A travelling washing robot winds its supply hose on a reel. This part is the core on which the hose lies.

- Two flanges face each other 170 mm apart and are pulled together by four M8 tie rods at 116 mm from the axis, inside the core.
- Hose: 50 m long, 17 mm outside diameter. It lies in five layers of ten turns, each layer 14.7 mm above the last.
- It is wound with a mean pull of 150 N.
- The hose's inner end comes from a swivel inside the core. It crosses the wall 25 mm from the left flange, on an 88 mm bend and so at a flat angle.
- A spanner must reach the hose's nut from outside. The nut sits 37 to 48 mm from the core's axis, at 0° in the program; its own axis is radial, 25 mm from the left flange.
- Constantly wet, with slurry on the hose. 100 a year.

A length of PVC pipe meets nearly all of this: it doesn't corrode, comes round, and needs only sawing to 170 mm and two cut-outs.

The pipe is 250 mm outside with a 5 mm wall. Its inside radius of 120 mm just touches the four 8 mm rods, which centre it without any screws; the flanges clamp its ends. The first layer then lies at a radius of 133.5 mm, and five layers hold 51 m.

Fifty turns at 150 N squeeze the wall with 7500 N. At the notch its section is 130 × 5 mm, which makes about 11.5 MPa, still low for PVC. Whether the notched wall also stays round under it needs a winding test.

The hose crosses the wall at a flat angle, so a round hole would pinch it. I cut a notch from the left end instead, 40 mm deep and 56° long, or 122 mm round the outside. The hose takes up 16.5 to 33.5 mm of that depth. Being open at the end, it lets the drum slide on over the fitted hose.

The notch alone doesn't let a spanner turn the nut. In it the handle could swing 19° at most, even if it had no width and the hose were not in its way, and it needs 30° for the next grip. So the wall has a second opening, away from the hose: 20 mm wide round the wall, centred at 70° in the program, and reaching from 15 to 105 mm from the left flange. With the hose wound off, a handle 18 mm wide swings its 30° there. At the wall, 118 mm out, it sweeps from 9 mm on one side of the nut's axis to 118 × tan 30° + 9 / cos 30° = 79 mm on the other, and the opening gives it 10 and 80 mm.

The spanner's head needs room too. For a 22 mm nut it is some 46 mm across, so it reaches 23 mm from the nut's axis, but the swivel's 100 mm flange stands only 19 mm from that axis. I ask the swivel's designer for a flat on this flange, facing the nut and 36 mm from the reel's axis. Without it the spanner doesn't go onto the nut; with it the nearest thing is the reel's left flange, 25 mm away.

The second opening leaves 80 mm of wall, squeezed to about 19 MPa on average. But that is a strip of 15 mm beside the left flange and one of 65 mm beyond the opening, and they don't share the load evenly. The squeeze is centred 85 mm from the left flange, the strips at 7.5 and 137.5 mm, so the narrow one can get 52.5 / 130 of the 7500 N. That is 3030 N on 15 × 5 mm, or 40 MPa. This is the most heavily loaded place, so the opening's corners are rounded to 5 mm. The hose stays wound between washes, so what counts is PVC's long-term strength of some 25 MPa, not the 50 MPa it bears for a short time. The mean of 19 MPa is three quarters of that, a thin margin, and the narrow strip's 40 MPa is well over it. Only the grip of the left flange can relieve this strip, and I can't count on that. So the winding test must be done with both openings cut and the hose left wound for some weeks. If the strip gives way, the drum has to be rolled from stainless steel, for which 40 MPa is little.

The part in OpenSCAD (millimetres):

```openscad
// Reel drum.
// The axis is z; z = 0 lies midway between the flanges, and the left flange is at z = -85.
// The hose leaves through the long notch, and a spanner turns its nut through the slot.

$fn = 360;
eps = 0.01;

REEL_Y = 85;
DRUM_D = 250;
DRUM_NOTCH = [-122, -66, 40];              // from and to what angle, and how deep: the hose leaves the drum on R88
SPANNER_SLOT = [70, 20, 15, 105, 5];       // at what angle, how wide, from and to what distance from the left flange, and its corners' radius

function polar(length, angle) = length * [cos(angle), sin(angle)];

module notch() {
    first = DRUM_NOTCH[0];
    last = DRUM_NOTCH[1];
    depth = DRUM_NOTCH[2];
    translate([0, 0, -REEL_Y - eps])
        linear_extrude(depth + eps)
            polygon([[0, 0], polar(DRUM_D, first), polar(DRUM_D, last)]);
}

module spanner_slot() {
    angle = SPANNER_SLOT[0];
    width = SPANNER_SLOT[1];
    near = SPANNER_SLOT[2];
    far = SPANNER_SLOT[3];
    corner = SPANNER_SLOT[4];
    translate([0, 0, -REEL_Y])
        rotate([0, 0, angle])
            rotate([90, 0, 90])
                linear_extrude(DRUM_D)
                    offset(r = corner) offset(delta = -corner)
                        translate([-width / 2, near])
                            square([width, far - near]);
}

module reel_drum() {
    difference() {
        cylinder(d = DRUM_D, h = 2 * REEL_Y, center = true);
        cylinder(d = DRUM_D - 10, h = 2 * REEL_Y + 2 * eps, center = true);
        notch();
        spanner_slot();
    }
}

reel_drum();
```
